- Carries one end of a gas strut on a swinging lift arm.
- The arm is 4.76 mm thick with an 8 mm hole, countersunk to 10 mm on its far face. Nothing may stand out there: another arm passes 1 mm away.
- Measured from the arm's near face, the strut's eye lies between 6.3 and 12.3 mm. It is 6 mm thick, 14 mm across, with an 8.05 mm bore.
- The strut pushes with 150 N across the stud and turns on it through about 80° relative to the arm.
- The strut must come off for replacement; the stud itself may stay for life.
- Wet and gritty; 400 a year.

Since the stud may stay for life and the far face must be flush, I press it in and rivet its end into the countersink. Stainless 304 is soft enough to rivet and needs no coating. The piece is turned from bar.

The press end is 8.03 mm in the 8 mm hole. An 11 mm shoulder, 6.2 mm long, seats on the arm and spaces the eye off it. The journal is 7.9 mm by 6.2 mm, so a 6 mm eye turns with 0.2 mm of end play. Beyond it a groove, 6 mm in diameter and 0.8 mm wide, takes a snap-on clip, so the strut comes off without touching the rivet.

The strut acts 9.3 mm from the arm: 150 × 9.3 = 1.4 N m, or about 27 MPa in the 8 mm section.

The model, in CadQuery:

```python
"""Strut stud, shown as riveted. Turn it with riveted = False: its end is then plain, and 0.3 mm longer than the arm is thick, to fill the countersink."""

import cadquery as cq

PRESS = 0.03
ARM_T = 4.76
INNER_ARM_Y = 33.3
PIN_D = 8
STRUT_Y = 21
STRUT_EYE_W = 6
STAKE_D = 10

JOURNAL = PIN_D / 2 - 0.05  # radius; leaves 0.15 mm of play in the strut's 8.05 mm eye
riveted = True
spacer = INNER_ARM_Y - STRUT_Y - STRUT_EYE_W - 0.1
journal = STRUT_EYE_W + 0.2

r, clip, flare = PIN_D / 2 + PRESS / 2, spacer + journal, (STAKE_D - PIN_D) / 2
blank = -ARM_T - 0.3
end = [(0, -ARM_T), (STAKE_D / 2, -ARM_T), (r, flare - ARM_T - PRESS / 2)] if riveted else [(0, blank), (r - 0.4, blank), (r, blank + 0.4)]

result = (
    cq.Workplane("XZ")
    .polyline([*end, (r, 0), (5.5, 0), (5.5, spacer), (JOURNAL, spacer), (JOURNAL, clip), (3, clip), (3, clip + 0.8),
               (JOURNAL, clip + 0.8), (JOURNAL, clip + 1.7), (JOURNAL - 0.3, clip + 2), (0, clip + 2)])
    .close()
    .revolve(360, (0, 0, 0), (0, 1, 0))
)
```
